Above the doors of a machine enclosure runs a band of trays, and this is the one along the sides; 48 are needed a year. Seams lie 1265 mm apart. Measured from its lower edge and its outer face, it meets a top rail whose upper surface is at 566.5 mm and which lies 50 to 110 mm in, with M6 threads 65 mm in and 471.5 mm either side of the middle. The roof sheet starts 82 mm in. A lower rail offers a flat face 50 mm in, up to a height of 44 mm. The neighbouring trays have a 30 × 30 mm slope along their top edge, which must run through. A 36 kg radiation lining is glued inside. Screws can be driven only from above.

With its lining the tray weighs over 50 kg, so it should hang on the frame while someone finds the screws. Its top flange reaches 79 mm in and rests on the rail, 3 mm short of the roof sheet. Two M6 screws through 6.6 mm holes then hold it there.

The weight lies outside the rail and tips the foot inward. The bottom is therefore folded back 50 mm and up into a 35 mm lip, which leans on the lower rail's face and needs no screw.

It is 2.5 mm DC01 steel, 1263 mm long and 569 mm high, laser cut, folded and painted. The ends are left open: every bend runs the full length, so the press needs no corner work, and 2 mm remains between neighbours. The 30 mm slope is made with two 45° bends.

The model, in OpenSCAD:

```openscad
// Side header.

$fn = 96;

CLEAR = 6.6;  // clearance hole for an M6 screw
HEIGHT = 2805;
SKIN = 2.5;
DEPTH = 50;
LIP = 35;
FOLD = 2 * SKIN;  // outside radius of a bend
SEAM_Z = 2230;
SEAM = 12;
CHAMFER = 30;
HEADER_Z = SEAM_Z + SEAM / 2;
HEADER_H = HEIGHT - HEADER_Z;
TUBE = 60;
FRAME_MID = DEPTH + TUBE / 2;
HEADER_SCREW = 160;
TOP_SCREW = 15;
HEADER_SEAMS = [2335, 3600];
WIDTH = HEADER_SEAMS[1] - HEADER_SEAMS[0] - 2;
eps = 0.1;

half = WIDTH / 2;
reach = FRAME_MID - 1;
foot = FOLD * tan(22.5);

// Bends from the top edge to the lip: centre y, centre z, start angle, end angle
BENDS = [
    [CHAMFER + foot, HEADER_H - FOLD, 90, 135],
    [FOLD, HEADER_H - CHAMFER - foot, 135, 180],
    [FOLD, FOLD, 180, 270],
    [DEPTH - FOLD, FOLD, 270, 360],
];

function bent(radius) = [
    for (b = BENDS, a = [b[2] : 360 / $fn : b[3]])
        [b[0] + radius * cos(a), b[1] + radius * sin(a)]
];

function reversed(points) = [for (i = [len(points) - 1 : -1 : 0]) points[i]];

// The section of a bent sheet
module folded() {
    polygon(concat(
        [[reach, HEADER_H]],
        bent(FOLD),
        [[DEPTH, LIP], [DEPTH - SKIN, LIP]],
        reversed(bent(FOLD - SKIN)),
        [[reach, HEADER_H - SKIN]]
    ));
}

// A header with a chamfered top edge
module header() {
    difference() {
        rotate([90, 0, 90])
            linear_extrude(height = WIDTH, center = true)
                folded();
        for (x = [-1, 1] * (half - HEADER_SCREW))
            translate([x, DEPTH + TOP_SCREW, HEADER_H - SKIN - eps])
                cylinder(d = CLEAR, h = SKIN + 2 * eps);
    }
}

header();
```
